A processor and its flash memory disturb the radio on the same circuit board. Design the screen round them. An aluminium heat sink, screwed on after soldering, will serve as its lid.

Datum: the centre of the screened area on the board's top face, x across, y toward the tail.
- Board: a ground track to which the screen is reflow soldered.
- Processor: 15 × 15 × 1.4 mm, centred at y −6.5. A 15 × 15 × 1 mm thermal pad is stuck on it after the oven and must reach the heat sink.
- Heat sink: flat underside 2.2 mm above the board, between side walls 31.4 mm apart; 38 mm long.

The radio works at 2.4 GHz, where the wavelength is 125 mm. There is no load beyond handling and placing. One per robot, 20,000 a year.

Nickel silver solders without plating, and at this volume a progressive die makes the frame in one strip. I take 0.3 mm sheet, folded to 30 × 38 × 1.7 mm. That leaves 0.7 mm to each wall of the heat sink and 0.5 mm under it.

A frame of the full 2.2 mm would not touch the heat sink surely. If the two scattered by 0.1 mm, a slit could open along the whole 38 mm, almost a third of the wavelength; solder under the walls could instead lift the heat sink off its feet. So a strip of conductive foam, 2 mm wide and 0.8 mm thick, is stuck all round the frame's top after the oven, with conductive adhesive. The long sides have 2.4 mm of flat for it. The 0.5 mm under the heat sink squeezes the foam by three eighths, and a scatter of 0.1 mm either way still leaves it squeezed by a quarter to a half. Anodising would insulate the heat sink from the foam, so I ask its designer to leave the underside bare there.

The top has a window of 24 × 29.2 mm. The processor's edge lies at y −14 and the window's at −14.6, so the pad can go on after the oven. Processor and pad add up to 2.4 mm under a 2.2 mm gap, which squeezes the pad by a fifth.

The walls stop 1.2 mm short of each corner, so that the four folds do not collide. Each long wall has two 5 mm gaps, where the bridges to the strip can sit. At a twenty-fifth of the wavelength they leak little. Two 1.5 mm pilot holes in the end strips position the part in the die.

The part in CadQuery (millimetres):

```python
"""Shield. Screening frame round processor and flash, soldered to the ground plane. The heat sink is its lid, and goes on after the oven."""

import cadquery as cq

SHIELD = (30, 38, 1.7)  # leaves 0.5 under the heat sink for a strip of conductive foam, 0.8 thick when free
SHIELD_T = 0.3
SHIELD_WINDOW, SHIELD_PILOTS, SHIELD_PILOT_D = (24, 29.2, 1.5), ((0, -16.5), (0, 16.5)), 1.5
SHIELD_CORNER, SHIELD_GAP_Y, SHIELD_GAP = 1.2, 9, 5  # gaps in its walls

FRONT = "XZ"  # x across, y up, offsets toward the nose
SIDE = "YZ"  # x along the body, y up, offsets toward the left

w, l, h = SHIELD
t, bend = SHIELD_T, 2 * SHIELD_T

can = cq.Workplane("XY", origin=(0, 0, h - t)).rect(w - 2 * bend, l - 2 * bend).extrude(t)

for half, long, on in ((w / 2, l, FRONT), (l / 2, w, SIDE)):
    wall = (
        cq.Workplane(on)
        .moveTo(half - bend - 0.5, h)
        .lineTo(half - bend, h)
        .tangentArcPoint((half, h - bend), relative=False)
        .lineTo(half, 0)
        .lineTo(half - t, 0)
        .lineTo(half - t, h - 2 * t)
        .tangentArcPoint((half - 2 * t, h - t), relative=False)
        .lineTo(half - bend - 0.5, h - t)
        .close()
        .extrude(long / 2 - SHIELD_CORNER, both=True)
    )
    can = can.union(wall).union(wall.rotate((0, 0, 0), (0, 0, 1), 180))

gaps = cq.Workplane("XY").rarray(w, 2 * SHIELD_GAP_Y, 2, 2).rect(2 * bend, SHIELD_GAP).extrude(h)
window = (
    cq.Workplane("XY")
    .rect(SHIELD_WINDOW[0], SHIELD_WINDOW[1])
    .extrude(h)
    .edges("|Z")
    .fillet(SHIELD_WINDOW[2])
)
pilots = cq.Workplane("XY").pushPoints(SHIELD_PILOTS).circle(SHIELD_PILOT_D / 2).extrude(h)

result = can.cut(gaps).cut(window).cut(pilots)
```
